In a servo's gear train, one free-running gear passes motion from a neighbouring axis and back to it. That axis is parallel, 6 mm away. Heights are in mm above the bearing that the gear stands on.

- Runs on a turning 1.995 mm steel shaft, which has an R0.25 fillet where it meets a flat face at 3.15. That face rests on the gear.
- Stands on the bearing's inner ring, 2 to 3.25 across.
- Driven 4:1 by a 12-tooth pinion: module 0.2, 20°, shift +0.5, between 0.7 and 1.6.
- Drives a 44-tooth wheel: module 0.2, 25°, shift -0.5, between 1.6 and 3.0.
- Another wheel, 8.6 across on the other axis, turns below 0.7.
- The housing's bore round the gear is 10 across.
- Passes 0.09 N m at stall and turns at about 1,050 rpm, in grease.
- 3,000 a year.

The ratio and the 6 mm centres give a wheel of 48 teeth and a pinion of 16. The pinion has to start right on the wheel's face, where a hob couldn't run out. So I mould both in one piece from 42CrMo4, bore it, harden it and grind the ends, which carry thrust.

At stall the pinion's teeth take 0.09 N m / 1.6 mm = 56 N, so they get the long face, while the wheel is only 0.6 mm thick. Between the pinion's root and the bore 0.47 mm of steel is left.

The neighbouring wheel reaches to 1.7 mm from this axis. A 2.9 mm hub passes beside it, lifts the 48 teeth to 0.85 and stands on the inner ring alone. The bore is 2.025, for 0.03 of running clearance, and a 0.25 chamfer at its top clears the shaft's fillet.

The part in CadQuery (millimetres):

```python
"""Second gear. Z = 18.8 is the top of the bearing that it stands on, where the brief's heights begin."""

from math import acos, cos, pi, radians, sin, tan
import cadquery as cq

DECK_Z = 18.8
STAGES = [(0.2, 8, 42, 0.45, 20), (0.2, 12, 48, 0.5, 20), (0.2, 16, 44, 0.5, 25), (0.3, 9, 31, 0.4, 25)]
PINION_FORM = [(0.9, 1.25), (1, 1.1), (0.9, 1.1), (0.9, 1.25)]  # addendum and dedendum in modules
WHEEL_FORM = [(0.9, 1.1), (0.8, 1.2), (0.9, 1.1), (1.05, 1.1)]  # their tips pass clear of the pinions' roots
BACKLASH = [0.04, 0.04, 0.03, 0.03]  # comes off the wheels; with the bores' play it makes about 1 degree at the output
WHEEL_Z = [(19, 19.5), (19.65, 20.25), (20.4, 21.8), (21.95, 24.75)]  # the last is the output's
SECOND_HUB_D = 2.9  # the second gear stands with it on the lower bearing's inner ring
RUN = 0.03
ROOT_R = 0.25
LOWER_BEARING = (2, 7, 2.5)
RING_FIT = 0.005  # the shaft's play in the bearing's inner ring
STEM_D = LOWER_BEARING[0] - RING_FIT
AXLE_D = STEM_D + RUN  # the bore of the second gear


def level(z):
    return cq.Workplane("XY", origin=(0, 0, z))


def polar(r, angle):
    return r * cos(angle), r * sin(angle)


def tooth_circles(module, teeth, shift, form):
    """The radii of root and tip."""
    addendum, dedendum = form
    return module * (teeth / 2 + shift - dedendum), module * (teeth / 2 + shift + addendum)


def toothed(plan, module, teeth, shift, form, pressure, backlash=0.0):
    """An involute outline with a tooth on +X and one full radius in each root."""
    alpha = radians(pressure)
    base = module * teeth / 2 * cos(alpha)
    root, tip = tooth_circles(module, teeth, shift, form)
    thick = module * (pi / 2 + 2 * shift * tan(alpha)) - backlash

    def roll(r):
        return acos(min(base / r, 1))

    def half(r):
        return thick / (module * teeth) + tan(alpha) - alpha - tan(roll(r)) + roll(r)

    foot = root
    for _ in range(30):  # finds where the root's radius runs into the flank
        gap = pi / teeth - half(foot)
        foot += root - foot * (cos(roll(foot)) - sin(gap)) / cos(roll(foot) + gap)
    radii = [foot + (tip - foot) * t for t in (0, 0.1, 0.3, 0.6, 1)]

    plan = plan.moveTo(*polar(foot, -half(foot)))
    for k in range(teeth):
        middle, following = 2 * pi * k / teeth, 2 * pi * (k + 1) / teeth
        plan = (
            plan.spline([polar(r, middle - half(r)) for r in radii[1:]], includeCurrent=True)
            .threePointArc(polar(tip, middle), polar(tip, middle + half(tip)))
            .spline([polar(r, middle + half(r)) for r in radii[-2::-1]], includeCurrent=True)
            .threePointArc(polar(root, middle + pi / teeth), polar(foot, following - half(foot)))
        )
    return plan.close()


def pinion(stage, z0, z1):
    module, teeth, _, shift, pressure = STAGES[stage]
    return toothed(level(z0), module, teeth, shift, PINION_FORM[stage], pressure).extrude(z1 - z0)


def wheel(stage, z0, z1):
    """A wheel of even count is turned by half a pitch, so that a gap faces its pinion."""
    module, _, teeth, shift, pressure = STAGES[stage]
    outline = toothed(level(z0), module, teeth, -shift, WHEEL_FORM[stage], pressure, BACKLASH[stage])
    return outline.extrude(z1 - z0).rotate((0, 0, 0), (0, 0, 1), 0 if teeth % 2 else 180 / teeth)


stage = 1

(z0, z1), top = WHEEL_Z[stage], WHEEL_Z[stage + 2][0]
result = (
    level(DECK_Z)
    .circle(SECOND_HUB_D / 2)
    .extrude(z0 - DECK_Z)
    .union(wheel(stage, z0, z1))
    .union(pinion(stage + 1, z1, top))
    .faces(">Z")
    .workplane(origin=(0, 0, top))
    .cskHole(AXLE_D, AXLE_D + 2 * ROOT_R, 90)  # the chamfer clears the shaft's fillet
)
```
